A robot joint has a cable way through its middle. At the rear, a fixed cover meets a turning hub, and a lip seal in the hub needs something fixed to run on.

Stations are measured inward from the cover's outer face.

- Cover: 8 mm bore, widened to 11 mm between 1.0 and 2.2 mm, where its inner face lies.
- Seal: 9 × 13 × 2 mm, in the hub from 2.6 to 4.6 mm; the hub's floor is at 4.6 mm.
- The hub turns either way at up to 135 rpm.
- A 7 mm cable harness passes through and may rub.
- Splashes and dust reach the bore (IP54).
- 1,500 a year.

Splashes reach this bore and a rubber lip rubs on the part, so it is stainless steel. Grade 303 turns cleanly from bar. The land for the lip is then plunge-ground, and the sleeve is blackened.

A flange of 10.96 mm fills the cover's recess and is bonded there. From it the 9 mm land runs from 2.2 to 4.2 mm. That covers the lip and stops 0.4 mm short of the hub's floor. A 0.3 mm chamfer on the end opens the lip as the cover goes on.

The bore stays at 8 mm, flush with the cover's, so the harness meets no step. This leaves a wall of 0.5 mm under the lip. The rubbing speed is low, π × 9 × 135 / 60 = 64 mm/s.

The bore ends at 4.2 mm beside the turning hub, where the harness may rub and a sharp edge could cut into it. That edge is therefore rounded to 0.1 mm, which leaves 0.1 mm of flat end inside the chamfer. The hub's designer is asked for the same radius on the edge of the hub's bore, 0.4 mm away across the gap.

CAD program (CadQuery, mm):

```python
"""Seal sleeve. It lines the cover's bore and reaches into the turning hub, where the lip seal runs on it.

The solid's z = 0 is the flange's outer face, 1 mm in from the cover's outer face; +z points inward."""

import cadquery as cq

BORE_D = 8
EDGE = 0.3
BORE_ROUND = 0.1  # on the bore's end beside the hub, where the harness may rub
SLIP = 0.04
COVER_WALL = 2.2
LAND_SEAT_D, LAND_SEAT_AT, LAND_D, LAND_END_AT = 11, 1, 9, 4.2  # the cover's recess and the sleeve's land: diameter, and station from the cover's outer face

sleeve = (
    cq.Workplane("XY")
    .circle((LAND_SEAT_D - SLIP) / 2)
    .extrude(COVER_WALL - LAND_SEAT_AT)
    .faces("<Z").edges().chamfer(0.2)
    .faces(">Z").workplane()
    .circle(LAND_D / 2)
    .extrude(LAND_END_AT - COVER_WALL)
    .faces(">Z").edges().chamfer(EDGE)
    .faces(">Z").workplane()
    .hole(BORE_D)
)
sleeve = sleeve.faces(">Z").edges(cq.selectors.RadiusNthSelector(0)).fillet(BORE_ROUND)

result = sleeve
```
